The motor of a camera car drives its centre differential through two open spur gears. They need a cover against fingers, leads and stones. The cover also ties the tops of the two plates that carry the differential.

Datum: the differential's axis, midway between the plates; x left, y rearward, z up.

- Large gear: 77.1 mm across, on the axis, y = −18 to −8.
- Pinion: 23.4 mm across, at x = z = 33.4, y = −18.5 to 1.5.
- Differential case behind the large gear: 45 mm across.
- Plates: 10 mm thick, inner faces at y = ±19, tops at z = 44, each with an M4 hole in its top at x = −10. The front one closes the cover from x = −43.5 to 51.
- Chassis at z = −42.
- It comes off upward, with the gears in place.
- 12 a year.

I make the cover as a hood, open in front, where the carrier plate closes it, and open below. It is sintered in PA12: the stepped outline round two gears of different size costs nothing extra, and no mould is needed.

Side and rear walls are 2.5 mm thick. They leave 2.4 mm beside the large gear, 3.4 mm beside the pinion and 2 mm behind the pinion's end. The rear wall has a 48 mm wide slot that is open at the bottom, so the hood drops over the 45 mm differential case with 1.5 mm on each side.

Below the case the slot stays open, 48 mm wide and 19.5 mm high, and the 13 mm between hood and rear plate would let a finger, a lead or a stone through to the large gear. So the hood has a cheek 2.5 mm thick along each side of the slot, at x = ±24 to ±26.5, from the hood's lower edge up to the axis and back to y = 18.7. With the case above and the 44 mm wide rear plate behind, that leaves gaps of about 2 mm, and the hood still comes off upward.

A tongue 20 mm wide and 3 mm thick runs 58 mm along the top, across both plates. One M4 screw at each end ties the plates together. The hood stops 0.3 mm short of front plate and chassis, so that the tongue seats first.

CAD program (build123d, mm):

```python
"""Gear cover. Ties the two carriers together and keeps fingers and leads out of the gears."""

from build123d import *

X, Y, Z = Vector(1, 0, 0), Vector(0, 1, 0), Vector(0, 0, 1)
CUT = Mode.SUBTRACT
SIDES = (1, -1)
CLEAR = {2.5: 2.9, 3: 3.4, 4: 4.5, 5: 5.3}
FIT = 0.3
AXLE_Z = 88
CHASSIS_Z, CHASSIS_T = 42, 4
FLOOR_Z = CHASSIS_Z + CHASSIS_T
BASE = FLOOR_Z - AXLE_Z  # the chassis' top face, from an axle
DIFF_D = 45
DIFF_HUB = 19
CARRIER_T = 10
CARRIER_TOP = 44
HOOD_SCREW_X = -10


def outline(points, plane=Plane.XY):
    """A closed figure through corners (u, v); a third number rounds that corner."""
    with BuildSketch(plane) as figure:
        Polygon(*[p[:2] for p in points], align=None)
        for u, v, *radius in points:
            if radius:
                fillet(figure.vertices().sort_by_distance((u, v, 0))[0], radius[0])
    return figure.sketch


def prism(points, axis, start, end, mode=Mode.ADD):
    """Extrudes an outline in (y, z), (x, z) or (x, y) along the axis "x", "y" or "z"."""
    plane, way = {"x": (Plane.YZ, X), "y": (Plane.XZ, Y), "z": (Plane.XY, Z)}[axis]
    extrude(outline(points, Plane(way * start, plane.x_dir, plane.z_dir)), end - start, dir=way, mode=mode)


def block(xs, ys, zs, r=0, axis="z", mode=Mode.ADD):
    """A box between two values on each axis, its edges along that axis rounded."""
    us, vs, span = {"x": (ys, zs, xs), "y": (xs, zs, ys), "z": (xs, ys, zs)}[axis]
    corners = [(us[0], vs[0]), (us[1], vs[0]), (us[1], vs[1]), (us[0], vs[1])]
    prism([(*c, r) if r else c for c in corners], axis, min(span), max(span), mode)


def span(size, middle=0):
    return middle - size / 2, middle + size / 2


def boss(at, way, d, length, mode=Mode.ADD):
    with Locations(Plane(at, z_dir=way)):
        Cylinder(d / 2, length, align=(Align.CENTER, Align.CENTER, Align.MIN), mode=mode)


def hole(at, way, d, depth):
    boss(at, way, d, depth, CUT)


HOOD = (-43.5, 51)  # the sides of the gear cover, which the motor mount closes in front

out = DIFF_HUB + CARRIER_T
with BuildPart() as cover:
    prism([(HOOD[0], BASE + FIT), (HOOD[0], 47, 36), (14, 47, 6), (22, 51, 6), (HOOD[1], 51, 16), (HOOD[1], BASE + FIT)], "y", 0.3 - DIFF_HUB, 6)
    block((-20, 0), (-out, out), (CARRIER_TOP, CARRIER_TOP + 3), 4)
    prism([(HOOD[0] + 2.5, BASE), (HOOD[0] + 2.5, 44, 34), (15, 44, 6), (23, 48.5, 6), (HOOD[1] - 2.5, 48.5, 13.5), (HOOD[1] - 2.5, BASE)], "y", -DIFF_HUB, 3.5, CUT)
    block(span(DIFF_D + 3), (0, 7), (2 * BASE, DIFF_D / 2 + 1.5), 22, "y", CUT)
    for s in SIDES:
        block(span(2.5, s * (DIFF_D / 2 + 2.75)), (3.5, DIFF_HUB - 0.3), (BASE + FIT, 0))  # cheeks close the way in under the differential case
        hole((HOOD_SCREW_X, s * (out - CARRIER_T / 2), CARRIER_TOP), Z, CLEAR[4], 3)

result = cover.part
```
